- Couples a small brushless motor to the striking bar of a fighting robot and keeps them concentric at 17,000 rpm.
- Datum: the motor's end face. A 3 mm shaft stands out 2 mm from it; two M2 tapped holes lie 12 mm apart.
- The bar's cheek starts 2 mm from the datum, is 4 mm thick and measures 11 mm in the direction of a blow. It has a 5.05 mm central hole and two pockets, 4.3 mm wide and 2.4 mm deep, 12 mm apart.
- A round M5 × 0.8 nut, threaded 8 mm deep, clamps the cheek from its far side.
- Motor torque: 0.05 N m at peak.
- A blow on the bar sends 440 N through the joint, 7.5 mm from the nearest motor bearing: 3.3 N m of tipping moment.
- Yearly need: 5.

Flange and stud have to run true, so both are turned from one 7075 bar, and the shaft's pilot is reamed from the back. The pilot is 3 mm deep for a shaft that stands out 2 mm, so the flange seats on the motor's face.

The flange fills the 2 mm space and is 16 mm across. That just covers the heads of two M2 screws, whose outer edges lie 7.9 mm from the axis. The heads stand in the bar's pockets and drive it, so torque does not rely on the nut.

The stud is 11 mm long: 4 mm through the cheek and 7 mm into the nut. Tipping about the cheek's edge, 5.5 mm from the axis, pulls it with 3.3 / 0.0055 = 600 N. On the weakest ring, 5 mm outside and 3 mm inside, that is 48 MPa. The part is black anodised.

The model, in build123d:

```python
"""Bar adapter."""

from math import radians, tan
from build123d import *

M2_CLEAR = 2.2
LEAD_IN = 0.3
MOTOR_SHAFT = 3
DOG_PITCH = 12
FLANGE_D, FLANGE_T = 16, 2
STUD_D = 5
STUD_L = 11
STUD_CHAMFER = 0.6
PILOT_DEPTH = 3

tip = FLANGE_T + STUD_L
with BuildPart() as part:
    with BuildSketch(Plane.XZ):
        Polygon((MOTOR_SHAFT / 2 + LEAD_IN, 0), (FLANGE_D / 2, 0), (FLANGE_D / 2, FLANGE_T - LEAD_IN), (FLANGE_D / 2 - LEAD_IN, FLANGE_T),
                (STUD_D / 2, FLANGE_T), (STUD_D / 2, tip - STUD_CHAMFER), (STUD_D / 2 - STUD_CHAMFER, tip), (0, tip),
                (0, PILOT_DEPTH + MOTOR_SHAFT / 2 / tan(radians(59))), (MOTOR_SHAFT / 2, PILOT_DEPTH), (MOTOR_SHAFT / 2, LEAD_IN), align=None)
    revolve(axis=Axis.Z)
    with Locations((0, 0, FLANGE_T)):
        with GridLocations(DOG_PITCH, 0, 2, 1):
            Hole(M2_CLEAR / 2)

result = part.part
```
